We need a holder for two cable-chain ends and the leads between them, on the back of the manipulator's carriage plate. There y runs along the beam, z up from mid-height, and x back from the rear face. The plate is 30 mm steel, from y −415 to 350, with its top at z 300; its top 37 mm is free.

The cross chain's flat end rests at z 440, with M6 screws at y −310, x 83 and 193, and presses down with up to 100 N. At the end stop its loop closes in, with an inner radius of 81 about y −316, z 365.

The lift chain's end stands upright just behind the plate, with M6 screws at z 370, y 282 and 392. In normal travel it bends forward above z 387, at the end stop above z 370, with an inner radius of 100.

About ten leads are tied here, and an I/O module with two M4 screws 126 apart. Two tie posts for the leads stand out behind, each on an M8 screw at z 307, y −110 and 225. A 12 mm air hose passes through at y 384, z 322, in a grommet for a 20 mm hole. 60 a year.

One sheet can hold both chains if a tab is bent from its top edge. I use 6 mm S235, laser-cut, with eight M8 screws along the carriage plate's top.

The tab reaches back under the cross chain. It is 66 mm wide at the bend, where 100 N on a 124 mm lever gives 31 MPa. Further out I cut its outer edge back 18 mm, to y −340. There the loop's arc is still 2 mm above the tab; at the full width it would hit.

Beyond y 255 the top steps down to z 384, so in normal travel the lift chain can bend forward over it. At the end stop it can't yet: 14 mm above the start of its bend the chain is 1 mm further forward, and runs into the plate's rear edge. The step can't go lower, for the chain's screws are at z 370. So that edge must be ground to a slope, from nothing at z 372 to 1.5 mm deep at the top.

Between the chains, 27 upright slots at 20 mm pitch let each lead be tied where it runs. The chains' M6 and the module's M4 threads are tapped in the plate. It is too long for our tumbler, so its edges are brushed round for the leads' sake.

CAD program (build123d, mm):

```python
"""Chain plate. Here x counts from the beam's face, 63 mm behind the carriage plate's rear face, so the brief's x is 63 more. AHEAD is the brief's "back"."""

import itertools
from collections import defaultdict, namedtuple
from build123d import *

AHEAD = (1, 0, 0)
FAR = (0, 1, 0)
UP = (0, 0, 1)
HANGING = (Align.CENTER, Align.CENTER, Align.MAX)


def row(count, pitch, middle=0):
    return [middle + (k - (count - 1) / 2) * pitch for k in range(count)]


def pairs(apart, *middles):
    return [value for middle in middles or (0,) for value in row(2, apart, middle)]


def grid(*axes):
    """Every point of the given x, y and z, each a number or a list."""
    return list(itertools.product(*[a if isinstance(a, (list, tuple)) else [a] for a in axes]))


def at(point, z_dir=UP, x_dir=None):
    return Plane(origin=point, x_dir=x_dir, z_dir=z_dir).location


def carried(places, points):
    """A hole pattern as it lies on each of the placed pieces."""
    return [tuple((place * Pos(point)).position) for place in places for point in points]


PITCH = {3: 0.5, 4: 0.7, 5: 0.8, 6: 1, 8: 1.25, 10: 1.5, 12: 1.75}  # ISO 261 coarse
TAP_DRILL = {3: 2.5, 4: 3.3, 5: 4.2, 6: 5, 8: 6.8, 10: 8.5, 12: 10.2}
CLEARANCE = {3: 3.4, 4: 4.5, 5: 5.5, 6: 6.6, 8: 9, 10: 11, 12: 13.5}  # ISO 273 medium
COUNTERBORE = {3: 6, 4: 8.5, 5: 9.5, 6: 11, 8: 15, 10: 17.5, 12: 20}
EDGE_BREAK = 0.3  # on cut edges that a hand or a lead meets: plates are chamfered on the mill, sheets brushed, small pieces tumbled
Rail = namedtuple("Rail", "size width height waist pitch screw hole head sink total gap block_w body_w flange block_l steel_l along across thread deep kg_m block_g")
RAIL_35 = Rail(35, 34, 29, 25, 80, 8, 9, 14, 12, 48, 7.5, 100, 68, 18, 112, 80, 62, 82, 10, 18, 6.3, 1560)
IO_HOLES = grid(pairs(126), 0, 0)
ELBOW_RISE = 18
TUBE_H = 200
TUBE_D = 150
PAD_SEAT = 15
Chain = namedtuple("Chain", "width height wall radius")
CROSS_CHAIN = Chain(140, 84, 6, 165)
CHAIN_SCREWS = 110
CHAIN_FOOT_Y = -310
CHAIN_FOOT_T = 6
LIFT_CHAIN_Y = 337
LIFT_CHAIN_START_Z = 340
CHAIN_FIX = 30
CARRIAGE_H = 600
CARRIAGE_NEAR = -415
CORNER = 10
CARRIAGE_BACK = -PAD_SEAT - RAIL_35.total
CHAIN_PLATE_T, CHAIN_PLATE_R, CHAIN_PLATE_FOOT, CHAIN_PLATE_FAR = 6, 8, 263, 410
CHAIN_PLATE_BACK = CARRIAGE_BACK + CHAIN_PLATE_T
CHAIN_PLATE_TOP = TUBE_H + 2 * CROSS_CHAIN.radius - CROSS_CHAIN.height - CHAIN_FOOT_T
CHAIN_PLATE_STEP = (255, 384)  # beyond it the plate stays under the lift chain's loop in normal travel; at the end stop the chain meets its edge by 1 mm
CHAIN_PLATE_SCREWS = (row(8, 100, -45), 279)
CHAIN_TAB_Y, CHAIN_TAB_W = -325, 66
CHAIN_TAB_NOTCH = 18  # where the loop passes at the end stop
SLOT_W, SLOT_H, SLOTS = 8, 72, grid(row(27, 20, -62), 358)
HOSE_HOLE_D, CROSSING_Z = 20, 322  # where leads and hoses cross above the carriage plate
POSTS = grid(CHAIN_PLATE_BACK, [-110, 225], 307)
CARRIAGE_IO = at((CHAIN_PLATE_BACK, 100, 422), AHEAD, FAR)
CYLINDER_Y = 310
CYLINDER_E = 112
HOSE_HOLE_Y = CYLINDER_Y + CYLINDER_E / 2 + ELBOW_RISE


def plane_x(x):
    return Plane.YZ.offset(x)


def plane_y(y):
    return Plane.XZ.offset(-y)


def slab(xs, ys, zs, mode=Mode.ADD):
    with Locations((sum(xs) / 2, sum(ys) / 2, sum(zs) / 2)):
        Box(abs(xs[1] - xs[0]), abs(ys[1] - ys[0]), abs(zs[1] - zs[0]), mode=mode)


def drill(points, out, d, depth):
    with Locations(*[at(p, out) for p in points]):
        Cylinder(d / 2, depth, align=HANGING, mode=Mode.SUBTRACT)


def tap(points, out, size, depth, blind=False):
    drill(points, out, size, depth)
    if blind:
        drill(points, out, TAP_DRILL[size], depth + 2 * PITCH[size])


def screw_holes(points, out, size, depth, sink=0):
    drill(points, out, CLEARANCE[size], depth)
    if sink:
        drill(points, out, COUNTERBORE[size], sink)


def outline(corners):
    """A face from its corners, (u, v) or (u, v, radius)."""
    area = sum(a[0] * b[1] - b[0] * a[1] for a, b in zip(corners, [*corners[1:], corners[0]]))
    with BuildSketch() as shape:
        Polygon(*[c[:2] for c in (corners if area > 0 else corners[::-1])], align=None)
        for u, v, radius in (c for c in corners if len(c) == 3):
            fillet(shape.vertices().sort_by_distance((u, v, 0))[0], radius)
    return shape.sketch


def folded(line, thickness, radius):
    """The section of a bent sheet that lies to the left of a line."""
    points = [Vector(p) for p in line]
    ways = [(b - a).normalized() for a, b in zip(points, points[1:])]
    lefts = [Vector(-way.Y, way.X) for way in ways]
    near, far = [], []
    for point, before, after in zip(points, [lefts[0], *lefts], [*lefts, lefts[-1]]):
        other = point + (before + after) * (thickness / (1 + before.dot(after)))
        turn = before.cross(after).Z
        radii = [(), ()] if abs(turn) < 1e-9 else [(radius + thickness,), (radius,)][::1 if turn > 0 else -1]
        near.append((point.X, point.Y, *radii[0]))
        far.append((other.X, other.Y, *radii[1]))
    return outline(near + far[::-1])


def break_edges(piece, size, longer_than):
    """Breaks the square edges that laser or saw leave round a piece and its windows; with a size of 0 it stays as cut."""
    normals = defaultdict(list)
    for face in piece.faces() if size else ():
        for edge in face.edges().filter_by(lambda e: round(e.length, 2) > longer_than and not e.is_closed):
            normals[edge].append(face.normal_at(edge @ 0.5))
    if normals:
        chamfer([edge for edge, (one, *others) in normals.items() if any(abs(one.dot(other)) < 0.1 for other in others)], size)


edge = EDGE_BREAK

near, tab_far = pairs(CHAIN_TAB_W, CHAIN_TAB_Y)
root = CHAIN_PLATE_TOP - CHAIN_PLATE_T - CHAIN_PLATE_R
relief, shoulder = root - CHAIN_PLATE_T, CARRIAGE_H / 2 - 2
step_y, step_z = CHAIN_PLATE_STEP
with BuildPart() as plate:
    with BuildSketch(plane_x(CARRIAGE_BACK)):
        add(outline([
            (CARRIAGE_NEAR, CHAIN_PLATE_FOOT), (CHAIN_PLATE_FAR, CHAIN_PLATE_FOOT, CORNER), (CHAIN_PLATE_FAR, step_z, 3),
            (step_y, step_z, CORNER), (step_y, CHAIN_PLATE_TOP, CORNER),
            (tab_far + SLOT_W, CHAIN_PLATE_TOP), (tab_far + SLOT_W, relief, 3), (tab_far, relief, 3), (tab_far, root),
            (near, root), (near, shoulder, CORNER), (CARRIAGE_NEAR, shoulder, CORNER)]))
        with Locations(*SLOTS):
            SlotOverall(SLOT_H, SLOT_W, rotation=90, mode=Mode.SUBTRACT)
        with Locations((HOSE_HOLE_Y, CROSSING_Z)):
            Circle(HOSE_HOLE_D / 2, mode=Mode.SUBTRACT)
    extrude(amount=CHAIN_PLATE_T)
    tab = [(TUBE_D, CHAIN_PLATE_TOP), (CARRIAGE_BACK, CHAIN_PLATE_TOP), (CARRIAGE_BACK, relief)]
    extrude(plane_y(tab_far) * folded(tab, CHAIN_PLATE_T, CHAIN_PLATE_R), CHAIN_TAB_W)
    slab((0, TUBE_D), (near, near + CHAIN_TAB_NOTCH), (root, CHAIN_PLATE_TOP), Mode.SUBTRACT)
    screw_holes(grid(CHAIN_PLATE_BACK, *CHAIN_PLATE_SCREWS) + POSTS, AHEAD, 8, CHAIN_PLATE_T)
    tap(grid(pairs(CHAIN_SCREWS, TUBE_D / 2), CHAIN_FOOT_Y, CHAIN_PLATE_TOP), UP, 6, CHAIN_PLATE_T)
    tap(grid(CHAIN_PLATE_BACK, pairs(CHAIN_SCREWS, LIFT_CHAIN_Y), LIFT_CHAIN_START_Z + CHAIN_FIX), AHEAD, 6, CHAIN_PLATE_T)
    tap(carried([CARRIAGE_IO], IO_HOLES), AHEAD, 4, CHAIN_PLATE_T)
    break_edges(plate.part, edge, CHAIN_PLATE_T)

result = plate.part
```
